Five indicator lamps on a circuit board must show through the 3 mm wall of a submerged battery case, and this part carries their light and closes the wall's holes against 0.2 bar. From the midpoint of the two middle holes, those are 4.1 mm round and 5 mm above and below; two more lie 50 mm to one side, 3 mm above and below, and one lies 80 mm to the other side, all three being slots 5.1 mm long and 4.1 mm high. Screw bosses 6.5 mm across stand on the wall's inside at 15 and 65 mm on the single slot's side, and the board is 6.4 mm from the wall. We need 20,000 a year.

Five separate lenses would mean five joints to seal and five parts to place. One clear PC moulding does it: a plate 142 x 18 x 2 mm with five pegs, 3.8 mm across and 3 mm long, that end flush with the wall's outside.

The plate is glued all over to the inside of the wall, and that joint is the seal. Water pushes the plate away from the wall, but 0.02 MPa on a slot of 17 mm² is only about 0.35 N, which the wide glued face holds easily.

The middle pegs fit their round holes with 0.15 mm all round and locate the part. The far pegs have 0.65 mm to each side in their slots, which takes up different shrinkage of the two mouldings.

Two 9 mm holes clear the screw bosses. The plate leaves 4.4 mm to the board for the lamps.

The model, in CadQuery:

```python
"""Light guide. The midpoint of the two middle holes is at x = -12, z = 69, and the single slot lies toward -x; z runs up, and y outward through the wall, whose outside is at y = 205."""

import cadquery as cq

DRAFT = 1
SMALL_BOSS = 6.5
AXLE_Z = 69
HOOD_WALL = 3
PANEL_Y = 205
LAMP_D = 3.8
LOCATING_X = -12
LAMPS = [(38, 3), (38, -3), (LOCATING_X, 5), (LOCATING_X, -5), (-92, 0)]  # x, and height above the midpoint of the two middle holes
SLIDER_X = -52

BEZEL_SCREWS = [SLIDER_X - 25, SLIDER_X + 25]  # x

inner, xs = PANEL_Y - HOOD_WALL, [x for x, _ in LAMPS]

plate = cq.Sketch().rect(max(xs) - min(xs) + 12, 18).vertices().fillet(3)

guide = (
    cq.Workplane("XZ", origin=((min(xs) + max(xs)) / 2, inner, AXLE_Z))
    .placeSketch(plate)
    .extrude(2, taper=DRAFT)
    # lamps and screw holes, as (height, x) on the plate's outer face
    .copyWorkplane(cq.Workplane("ZX", origin=(0, inner, AXLE_Z)))
    .pushPoints([(z, x) for x, z in LAMPS])
    .circle(LAMP_D / 2)
    .extrude(HOOD_WALL, taper=DRAFT)
    .copyWorkplane(cq.Workplane("ZX", origin=(0, inner, AXLE_Z)))
    .pushPoints([(0, x) for x in BEZEL_SCREWS])
    .hole(SMALL_BOSS + 2.5)
)

result = guide
```
